This tub carries every other unit of a tracked pool cleaner and floods in use. Datum: pool floor under mid-machine; x forward, y left, z up, mm.

- Side frames: seats at y ±142, screws at x/z -120/34, -120/56, 76/36, 74/88, 116/60.
- Basket: underside at z 33 with a 1.5 mm rubber flange beneath, over a 30 x 150 inlet at x -68.
- Motor box: feet at z 23, x/y 58/±55, 116/±60; its 14 mm drive hub leaves rightwards at x/z 121.6/99.1.
- Duct floor: z 182; side outlets at x 24 to 84.
- Rear upper parts: z 200, screws at x/y -28/±132, -174.5/±62.
- Nose: z 137 at 171.5/±24, 171.5/±68; z 220 at 108/±133.5.
- Side grilles: on the side walls, screwed from inside at x/z 3.5/189, 95/177.
- Rear shell's front arms: seats at y ±137.8, screws at x/z 80/172.
- Inlet skirt: rubber, under the floor at z 20, screws at x/y -96/±60, -40/±60.
- Drain flap: rubber, under the tail at z 78 and down its slope, screws at x/y -164.5/0, -164.5/±60; suction shuts it, and water inside opens it in air.
- Floats: two foam blocks on the floor along the side walls, x 16 to 102.
- Lamp's lead: 3 mm, up through the nose's seat and over the bow at y 0.
- Brushes to clear: x/z 174.8/32.2, radius 33.4; -185/36.8, radius 38.
- Lifted full by the nose with 180 N; must drain then.
- Chlorinated or salt water; 60,000 a year.

The hull joins units on every side, so one moulding in PP-GF30 holds their positions without alignment. Walls are 3 mm with 1 degree of draft, and upright ribs stiffen the tail, sides and front corners.

The floor lies at z 20. Its underside steps up at both ends and clears the brushes by about 3 mm at the closest. A collar lifts the inlet to z 31.5, which leaves 1.5 mm for the rubber flange. Ramped ribs guide the basket onto it.

Side bosses stand out from the drafted walls to y ±142, so the frames seat on flat ends. Side slides form these bosses and the side holes. Two collars on the right locate the motor box's feet near the drive hub, which passes a 15 mm hole. The rim has a flange for the upper parts, and posts reach the nose's cheeks at z 220. Seven windows in the tail's slope let the water out.

The part in CadQuery (millimetres):

```python
"""Hull. Flooded hull: basket well behind, motor bay in front, a rim flange that meets the shells."""

import math
import cadquery as cq

WALL = 2.5
THICK_WALL = 3
DRAFT = 1
FINE_DRAFT = 0.6


def slope(angle):
    return math.tan(math.radians(angle))


def polar(radius, angle):
    return radius * math.cos(math.radians(angle)), radius * math.sin(math.radians(angle))


def sides(*spots):
    """The spots (x, y, ...) and their twins on the right."""
    return [(s[0], way * s[1], *s[2:]) for s in spots for way in (1, -1)]


PILOT_D = 2.95
CLEAR_D = 4
BOSS_D = 7.6
TRACK_PITCH = 10
FRONT_TEETH = 40
TRACK_BAND = 3
TREAD_HIGH = 3.5
FRONT_R = FRONT_TEETH * TRACK_PITCH / math.tau
FRONT_X = 152
FRONT_Z = FRONT_R + TRACK_BAND / 2 + TREAD_HIGH
MODULE = 2
RING_TEETH = 56
PINION_TEETH = 13
MESH_R = MODULE * (RING_TEETH - PINION_TEETH) / 2
DRIVE_ANGLE = 135
DRIVE_X = FRONT_X + polar(MESH_R, DRIVE_ANGLE)[0]
DRIVE_Z = FRONT_Z + polar(MESH_R, DRIVE_ANGLE)[1]
FLANK = [
    (72, -211, 201, 157, 0, 4.5, 4.3),
    (108, -209, 199, 155.5, 0, 4.5, 4.3),
    (144, -207, 197, 154, 0, 4.4, 4.3),
    (180, -202, 194, 151, 0, 4.2, 4.3),
    (216, -193, 190, 144.5, 0.01, 3.8, 4.2),
    (252, -180, 186, 130.5, 0.07, 3.3, 4.1),
    (288, -160, 180, 104, 0.18, 2.8, 3.8),
]
GRILLE_SCREWS = [(3.5, 189), (95, 177)]
HULL = (-171, 166, 129, 45)
FLOOR_Z = 20
RIM_Z = 200
BELLY = [(-200, 78), (-160.5, 78), (-140, 46), (-139, FLOOR_Z), (138, FLOOR_Z), (139, 50), (158, 69), (200, 69), (200, 250), (-200, 250)]
RIB_PITCH = 6.5
RIB_Z = 78
DUCT_Z = 182
BOW = [(120, DUCT_Z), (150, DUCT_Z), (162, 156)]
BOW_CUT = [(BOW[0][0] - 0.4, 210), *BOW, (210, BOW[-1][1]), (210, 210)]
SIDE_PORT = (24, 84)
COLLAR_Z = 31.5
BOW_LIP_Z = 134
NOSE_SCREWS = sides((171.5, 24), (171.5, 68))
CHEEK_SCREWS = sides((108, 133.5))
CHEEK_Z = 220
SPRUE_X = 6
SHELL_SCREWS = sides((-28, 132), (-174.5, 62))
ARM_SCREW = (80, 172)
ARM_Y = 137.8
FRAME_SCREWS = [(-120, 34), (-120, 56), (76, 36), (74, 88), (116, 60)]
INLET = (-68, 30, 150)
SKIRT_SCREWS = sides((-96, 60), (-40, 60))
DRAIN_SCREWS = [(-164.5, y) for y in (-60, 0, 60)]
SPIGOT_D = 5.6
SKIRT_SEAT_Z = FLOOR_Z - 1.8
FLAP_SEAT_Z = RIB_Z - 1.3
DRAIN_YS = [-66, -44, -22, 0, 22, 44, 66]
GUIDE_XS = (-100, -36)
GUIDE_Y = 70
GUIDE_PLAY = 1
FRAME_Y = 142
JOURNAL_D = 14
BOX_FEET = sides((58, 55), (116, 60))
FLOAT = (16, 102, 85.8)
BASKET = (-135, -1, 104, 6)
DOOR_Z = 33
DOOR = (BASKET[0] + 1, BASKET[1] - 1, BASKET[2] + 2, 5)


def group(shapes):
    """Several shapes on one workplane."""
    return cq.Workplane().newObject(shapes)


def grown(outline, by):
    """A polygon with each side moved outward."""
    corners = [cq.Vector(*p) for p in outline]
    pairs = list(zip(corners, corners[1:] + corners[:1]))
    way = math.copysign(1, sum(a.cross(b).z for a, b in pairs))
    normals = [(b - a).cross(cq.Vector(0, 0, way)).normalized() for a, b in pairs]
    moved = [p + (m + n) * (by / (1 + m.dot(n))) for p, m, n in zip(corners, normals[-1:] + normals, normals)]
    return [(p.x, p.y) for p in moved]


def level(z):
    return cq.Plane.named("XY", (0, 0, z))


def side_view(y):
    """The plane of x and z at y; its normal points to the right, -y."""
    return cq.Plane.named("XZ", (0, y, 0))


def prism(plane, outline, depth, draft=0, radius=0):
    """A polygon drawn out from a plane; it narrows by the draft."""

    def section(z):
        less = abs(z) * slope(draft)
        corners = [plane.toWorldCoords((x, y, z)) for x, y in grown(outline, -less)]
        wire = cq.Wire.makePolygon(corners, close=True)
        return wire.fillet2D(max(radius - less, 0.2), wire.Vertices()) if radius else wire

    if draft:
        return cq.Solid.makeLoft([section(0), section(depth)], True)
    return cq.Solid.extrudeLinear(section(0), [], plane.zDir * depth)


def across(outline, y0=-250, y1=250):
    """A side view's outline drawn across the robot."""
    return prism(side_view(y1), outline, y1 - y0)


def block(x0, x1, y0, y1, z0, z1, draft=0, radius=0):
    """A block that has these sizes at z0 and narrows toward z1."""
    return prism(level(z0), [(x0, y0), (x1, y0), (x1, y1), (x0, y1)], z1 - z0, draft, radius)


def rod(start, end, d, draft=0):
    """A round of diameter d at its start that narrows toward its end."""
    start = cq.Vector(*start)
    way = cq.Vector(*end) - start
    if draft:
        return cq.Solid.makeCone(d / 2, d / 2 - way.Length * slope(draft), way.Length, start, way)
    return cq.Solid.makeCylinder(d / 2, way.Length, start, way)


def post(x, y, z0, z1, d, draft=0):
    return rod((x, y, z0), (x, y, z1), d, draft)


def tub(plan, z0, z1, grow=0, draft=DRAFT):
    """A rounded box whose plan (tail, nose, half width, corner) holds at z0."""
    tail, nose, half, corner = plan
    return block(tail - grow, nose + grow, -half - grow, half + grow, z0, z1, draft, corner + grow)


def boss(x, y, mouth, root):
    """A screw boss that thickens from its mouth toward its root."""
    return post(x, y, mouth, root, BOSS_D, -FINE_DRAFT)


def pilot(x, y, mouth, depth):
    return post(x, y, mouth - math.copysign(0.1, depth), mouth + depth, PILOT_D, FINE_DRAFT)


def collar(x, y, floor, mouth):
    """A socket with a lead-in that locates the end of a screw boss."""
    r, high = BOSS_D / 2 + 0.05, mouth - floor
    return (
        cq.Workplane("XZ", origin=(x, y, floor))
        .polyline([(r, 0), (r + 2.5, 0), (r + 2.4, high), (r + 0.7, high), (r + 0.05, 0.7 * high)])
        .close()
        .revolve(360, (0, 0, 0), (0, 1, 0))
        .val()
    )


def oval(row, turn):
    """The point of a level section at a turn from its tail."""
    z, tail, nose, half, widening, *full = row
    c, s = -math.cos(turn), math.sin(turn)
    n = full[c > 0]
    reach = (abs(c) ** n + abs(s) ** n) ** (-1 / n)
    x = (nose - tail) / 2 * c * reach
    return cq.Vector((nose + tail) / 2 + x, (half + widening * x) * s * reach, z)


def smooth(curve, stations):
    """Cubic arcs that follow a curve from station to station without a kink."""

    def way(t, step):
        return (curve(t + 0.01) - curve(t - 0.01)) * (step / 0.06)

    return [
        cq.Edge.makeBezier([curve(a), curve(a) + way(a, b - a), curve(b) - way(b, b - a), curve(b)])
        for a, b in zip(stations, stations[1:])
    ]


def stack(rows, inset):
    """A loft through level sections, each set in from the surface by inset."""
    wires = []
    for k, row in enumerate(rows):
        below, above = rows[max(k - 1, 0)], rows[min(k + 1, len(rows) - 1)]

        def section(turn):
            normal = (oval(above, turn) - oval(below, turn)).cross(oval(row, turn + 0.01) - oval(row, turn - 0.01)).normalized()
            flat = cq.Vector(normal.x, normal.y, 0)
            return oval(row, turn) - flat * (inset / flat.Length ** 2)

        wires.append(cq.Wire.assembleEdges(smooth(section, [math.tau * (i + 0.5) / 20 for i in range(21)])))
    return cq.Solid.makeLoft(wires)


def hull_body(grow=0, top=RIM_Z):
    body = tub(HULL, top, 0, grow + (top - RIM_Z) * slope(DRAFT))
    return cq.Workplane(obj=body).intersect(across(grown(BELLY, grow)))


def hull_ribs():
    """Upright ribs round the tail, along the sides and on the front corners."""
    tail, nose, half, corner = HULL
    spots = [(tail, RIB_PITCH * (k + 0.5), 180) for k in range(int((half - corner) / RIB_PITCH + 0.5))]
    spots += [(tail + corner + RIB_PITCH * (k + 0.5), half, 90) for k in range(19)]
    for x, angles in ((tail + corner, range(94, 180, 8)), (nose - corner, range(6, 80, 8))):
        spots += [(x + polar(corner, a)[0], half - corner + polar(corner, a)[1], a) for a in angles]
    ribs, top = [], RIM_Z - 1
    for x, y, angle in spots:
        for way in (1, -1):
            plane = cq.Plane((x, way * y, top), (*polar(1, way * angle), 0), (0, 0, 1))
            corners = [(-0.6, -2.6), (1.6, -0.6), (1.6, 0.6), (-0.6, 2.6)]
            section = cq.Wire.makePolygon([plane.toWorldCoords((u, v, 0)) for u, v in corners], close=True)
            ribs.append(cq.Solid.extrudeLinear(section, [], (cq.Vector(0, 0, 1) + plane.xDir * slope(DRAFT)) * (RIB_Z + 0.5 - top)))
    return ribs


def inlet(z0, z1, grow=0, draft=FINE_DRAFT):
    x, wide, long = INLET
    return tub((x - wide / 2, x + wide / 2, long / 2, 3), z0, z1, grow, draft)


def drain_windows():
    return [block(-157, -143, y - 8, y + 8, 40, 82, -FINE_DRAFT, 2) for y in DRAIN_YS]


def side_ports():
    return block(*SIDE_PORT, -160, 160, DUCT_Z, 210, -FINE_DRAFT)


def lead_notch():
    return block(155, 170, -1.7, 1.7, BOW[-1][1] - 11, 170, -DRAFT)


def hull_side_holes(way):
    holes = [rod((x, way * 118, z), (x, way * 135, z), CLEAR_D) for x, z in GRILLE_SCREWS]
    if way < 0:
        holes.append(rod((DRIVE_X, -118, DRIVE_Z), (DRIVE_X, -135, DRIVE_Z), JOURNAL_D + 1))
    return holes


def basket_guides():
    """Ribs whose ramps lead the basket's bottom from the hull's walls onto the inlet."""
    tail, nose, half = DOOR[0] - GUIDE_PLAY, DOOR[1] + GUIDE_PLAY, DOOR[2] + GUIDE_PLAY
    side = [(half - 0.2, FLOOR_Z), (half + 0.3, 60), (half + 20, 110), (half + 20, FLOOR_Z)]
    fore = [(nose - 0.2, FLOOR_Z), (nose + 0.1, 43), (nose + 15, 74), (nose + 17, 74), (nose + 18, FLOOR_Z)]
    aft = [(tail + 0.2, FLOOR_Z), (tail - 0.1, 43), (tail - 7, 54), (tail - 7, FLOOR_Z)]
    guides = []
    for way in (1, -1):
        ramps = prism(cq.Plane.named("YZ"), [(way * y, z) for y, z in side], -200)
        guides += [ramps.intersect(block(x - 1.7, x + 1.7, -140, 140, FLOOR_Z, 110, FINE_DRAFT)) for x in GUIDE_XS]
        guides += [
            across(ramp).intersect(block(-200, 50, way * GUIDE_Y - 1.6, way * GUIDE_Y + 1.6, FLOOR_Z, 110, FINE_DRAFT))
            for ramp in (fore, aft)
        ]
    return guides


floor, lip = FLOOR_Z + THICK_WALL, BOW_LIP_Z + THICK_WALL
side_bosses = [(x, FRAME_Y, z, 13) for x, z in FRAME_SCREWS] + [(ARM_SCREW[0], ARM_Y, ARM_SCREW[1], 11.1)]

flange = (
    cq.Workplane(obj=block(-220, BOW[0][0] + 5, -160, 160, RIM_Z - THICK_WALL, RIM_Z))
    .intersect(stack(FLANK, WALL + 1.2))
    .cut(group([block(-13, 100, way * 135, way * 170, 190, 210) for way in (1, -1)]))
)

room = (
    hull_body(-THICK_WALL, RIM_Z + 10)
    .cut(inlet(FLOOR_Z, COLLAR_Z, WALL))
    .cut(group([boss(x, y, DOOR_Z, FLOOR_Z) for x, y in SKIRT_SCREWS]))
    .cut(group([boss(x, y, 91, 70) for x, y in DRAIN_SCREWS]))
    .cut(group(basket_guides() + [collar(x, y, floor, floor + 3.5) for x, y in BOX_FEET if y < 0]))
)
for way in (1, -1):
    room = room.cut(group([block(x - 1.3, x + 1.3, way * 100, way * 130, FLOOR_Z, 42, FINE_DRAFT) for x in (FLOAT[0] - 1.3, FLOAT[1] + 1.3)]))

hull = (
    hull_body()
    .union(flange)
    .union(group(hull_ribs()))
    .union(block(160, 177, -78, 78, BOW_LIP_Z, lip, radius=3))
)
for x, y in SHELL_SCREWS:
    reach = (x - 3.8, x + 3.8, math.copysign(127, y), y + math.copysign(3.8, y)) if abs(y) > 100 else (x - 3.8, -169, y - 3.8, y + 3.8)
    hull = hull.union(block(*reach, RIM_Z - 1, RIM_Z - 14, FINE_DRAFT, 1))
hull = (
    hull
    .union(group([rod((x, way * y, z), (x, way * 124.5, z), BOSS_D, -DRAFT) for x, y, z, _ in side_bosses for way in (1, -1)]))
    .union(group([post(x, y, FLOOR_Z, SKIRT_SEAT_Z, SPIGOT_D) for x, y in SKIRT_SCREWS] + [post(x, y, RIB_Z, FLAP_SEAT_Z, SPIGOT_D) for x, y in DRAIN_SCREWS]))
    .union(group([post(SPRUE_X, 0, FLOOR_Z, SKIRT_SEAT_Z, 10, 30), *(boss(x, y, CHEEK_Z, RIM_Z) for x, y in CHEEK_SCREWS)]))
    .cut(room)
    .cut(group([post(SPRUE_X, 0, floor, floor - 1.5, 8, 30), across([(164.8, lip), (170, lip), (170, 160), (164.5, 160)], -78, 78)]))
    .cut(group([across(BOW_CUT), side_ports(), lead_notch(), inlet(FLOOR_Z - 1, DOOR_Z + 1), *drain_windows()]))
    .cut(group([*hull_side_holes(1), *hull_side_holes(-1)]))
    .cut(group([rod((x, way * (y + 0.1), z), (x, way * (y - deep), z), PILOT_D, FINE_DRAFT) for x, y, z, deep in side_bosses for way in (1, -1)]))
    .cut(group([pilot(x, y, RIM_Z, -15) for x, y in SHELL_SCREWS]))
    .cut(group([pilot(x, y, SKIRT_SEAT_Z, 16) for x, y in SKIRT_SCREWS] + [pilot(x, y, FLAP_SEAT_Z, 15) for x, y in DRAIN_SCREWS]))
    .cut(group([post(x, y, RIM_Z - 4, CHEEK_Z, CLEAR_D - 0.2, -FINE_DRAFT) for x, y in CHEEK_SCREWS]))
    .cut(group([post(x, y, FLOOR_Z - 1, floor + 1, CLEAR_D) for x, y in BOX_FEET]))
    .cut(group([post(x, y, BOW_LIP_Z - 1, BOW_LIP_Z + 4, CLEAR_D) for x, y in NOSE_SCREWS] + [block(168, 182, -2, 2, BOW_LIP_Z - 1, BOW_LIP_Z + 4, radius=1.5)]))
)

result = hull
```
